- Closes the slot through which two cables enter the knee housing of a powered leg, and holds them against tugging and chafing.
- The slot has round ends, is 22 mm long and 10 mm wide, and goes through aluminium 12 mm thick at one long edge and 6.5 mm at the other.
- Measured along the slot from its middle, a 5 mm motor cable passes at +5.5 mm and a 2.5 mm sensor cable at -4 mm.
- Both cables come with plugs already fitted. The plugs pass the empty slot but not a hole of the cable's size.
- The cables flex little here, as both ends ride on the same part of the leg.
- Indoor use, some grease and sweat.
- Yearly need: 5.

Since the plugs are already on, the bush has to open sideways. Each hole has a 0.4 mm slit out to the same long edge. The bush is bent open, laid round both cables and pushed into the slot, which closes the slits again.

It is 22.3 x 10.3 mm, 0.3 mm over the slot each way, so the squeeze holds it in place and makes it grip the cables. The holes are at cable size, 5 and 2.5 mm. At 8 mm thick it has a good length of grip, and stands out by only 1.5 mm where the wall is thinnest.

NBR stands grease. The shape is the same through its thickness, so it is laser-cut from sheet, and five a year need no mould.

The model, in CadQuery:

```python
"""Cable bush."""

import cadquery as cq

LEAD_SLOT = (41.5, 4)
LEAD_W = 10
LEAD_L = 22
BUSH_T = 8
MOTOR_LEAD_Y, ENCODER_LEAD_Y = 9.5, 0
MOTOR_LEAD_D = 5
ENCODER_LEAD_D = 2.5

grommet = cq.Workplane("XY").slot2D(LEAD_L + 0.3, LEAD_W + 0.3, 90).extrude(BUSH_T)
for y, d in ((MOTOR_LEAD_Y, MOTOR_LEAD_D), (ENCODER_LEAD_Y, ENCODER_LEAD_D)):
    lead = cq.Workplane("XY", origin=(0, y - LEAD_SLOT[1], 0))
    grommet = grommet.cut(lead.circle(d / 2).extrude(BUSH_T))
    grommet = grommet.cut(lead.box(LEAD_W, 0.4, BUSH_T, centered=(False, True, False)))

result = grommet
```
